Each of the two driven wheels of a floor robot needs a tread that grips tiles and rugs, and claws over an 18 mm door sill. Measured from the axle and from the gearbox's face, the plastic hub's seat runs from 1.4 to 19 mm and is 56.6 mm across at the near end and 57 mm at the far end. Six keys, 3 mm wide and 1 mm high, run 14 mm along it from the far end. The rolling radius must be 34 mm. A hood surrounds the wheel at a radius of 36.5 mm, and a wall stands 21 mm from the gearbox's face. A wheel carries up to 16 N and transmits up to 0.8 N m. Floors are wet, gritty and hairy. The maker's presses mould one material at a time. The yearly need is 120,000.

Grip and wear both matter here, so the tread is TPU. As these presses can't mould it together with the hub in one shot, it is a separate ring that is stretched on. Its bore is 0.65 mm smaller in radius than the seat, a stretch of 2.3 percent.

Friction alone needn't carry the torque. Six grooves take the hub's keys: 0.8 N m at 29 mm is 28 N, under 5 N for each key.

The ring is 18 mm wide, which leaves 1 mm to the gearbox and 2 mm to the wall. As moulded, its body ends at a radius of 30.4 mm, and 24 lugs rise 3 mm further, to 33.4 mm. They are about 4.8 mm wide at the root and 4 mm at the tip, at a pitch of 8.7 mm, so that an edge can catch between them. The mould parts near the middle of the tread, and the lugs taper from there to both sides.

Stretched over the seat, the ring grows by about 0.6 mm in radius. Moulded with its tips at 34 mm, it would roll at 34.6 mm and miss the 34 mm that it must have. So the outside is moulded 0.6 mm smaller in radius, and 33.4 mm grows to 34 mm on the hub. That leaves the body only about 0.8 mm thick over the grooves, but a lug stands on it over each of them.

CAD program (build123d, mm):

```python
"""Tyre, as moulded. Z = 0 is the gearbox's face and the tyre lies below it, so the brief's distances from that face are negative here."""

import math
from build123d import *

DRAFT = 0.6  # degrees, on every moulded wall
WHEEL_R, TYRE_W, LUGS, LUG_H, LUG_W = 34, 18, 24, 3, 4
HUB_R = 28.5
TYRE_GRIP = 0.65
TYRE_GROWTH = 0.6  # the stretch over the hub's seat moves the outside out by so much


def poly(*points):
    """An outline through points; a third number rounds that corner."""
    edges, ends = [], []
    for k, p in enumerate(points):
        here = Vector(*p[:2])
        if len(p) == 2:
            ends.append((here, None, here))
            continue
        a, b = ((Vector(*q[:2]) - here).normalized() for q in (points[k - 1], points[(k + 1) % len(points)]))
        half = math.radians(a.get_angle(b)) / 2
        reach = p[2] / math.tan(half)
        ends.append((here + a * reach, here + (a + b).normalized() * p[2] * (1 / math.sin(half) - 1), here + b * reach))
    for k, (start, middle, end) in enumerate(ends):
        if middle:
            edges.append(Edge.make_three_point_arc(start, middle, end))
        if (end - ends[(k + 1) % len(ends)][0]).length > 1e-6:
            edges.append(Edge.make_line(end, ends[(k + 1) % len(ends)][0]))
    face = Face(Wire(edges))
    return face if face.normal_at().Z > 0 else -face


def rect(x0, x1, y0, y1, r=0):
    return poly(*[(x, y, r) if r else (x, y) for x, y in ((x0, y0), (x1, y0), (x1, y1), (x0, y1))])


def disc(r, at=(0, 0)):
    return Face(Wire.make_circle(r, Plane(origin=at, z_dir=(0, 0, 1))))


def prism(outline, z0, z1, draft=DRAFT, on=Plane.XY):
    """An outline at z0, extruded to z1. It narrows on its way by the draft, or widens if that is negative."""
    solid = Solid.extrude(outline.face().moved(Pos(0, 0, z0)), (0, 0, z1 - z0))
    if draft:
        walls = [f for f in solid.faces() if abs(f.normal_at().Z) < 0.5]
        solid = solid.draft(walls, Plane(origin=(0, 0, z0), z_dir=(0, 0, z1 - z0)), draft)
    return on.location * solid


def turned(*profile, at=(0, 0), on=Plane.XY):
    """A profile of (radius, height) revolved about Z."""
    return on.location * Pos(*at) * Solid.revolve(Plane.XZ.location * poly(*profile), 360, Axis.Z)


def join(*solids):
    add(list(solids))


def cut(*solids):
    add(list(solids), mode=Mode.SUBTRACT)


def tyre_key(k):
    return prism(rect(HUB_R - 1, HUB_R + 1, -1.5, 1.5).rotate(Axis.Z, 60 * k), -1 - TYRE_W, -5)


outer, inner, middle = -1, -1 - TYRE_W, -1 - TYRE_W / 2
tip = WHEEL_R - TYRE_GROWTH  # radii of the lugs and of the body, as moulded
body = tip - LUG_H
with BuildPart() as tyre:
    join(turned((HUB_R - TYRE_GRIP, inner), (body - 0.1, inner), (body, middle), (body - 0.1, outer), (HUB_R - TYRE_GRIP - 0.2, outer)))
    lug = disc(tip) & poly((body - 1, -LUG_W / 2 - 0.5), (tip + 1, -LUG_W / 2 + 0.1), (tip + 1, LUG_W / 2 - 0.1), (body - 1, LUG_W / 2 + 0.5))
    join(*[prism(lug, middle, z).rotate(Axis.Z, 360 * k / LUGS) for k in range(LUGS) for z in (outer, inner)])
    cut(*[tyre_key(k) for k in range(6)])

result = tyre.part
```
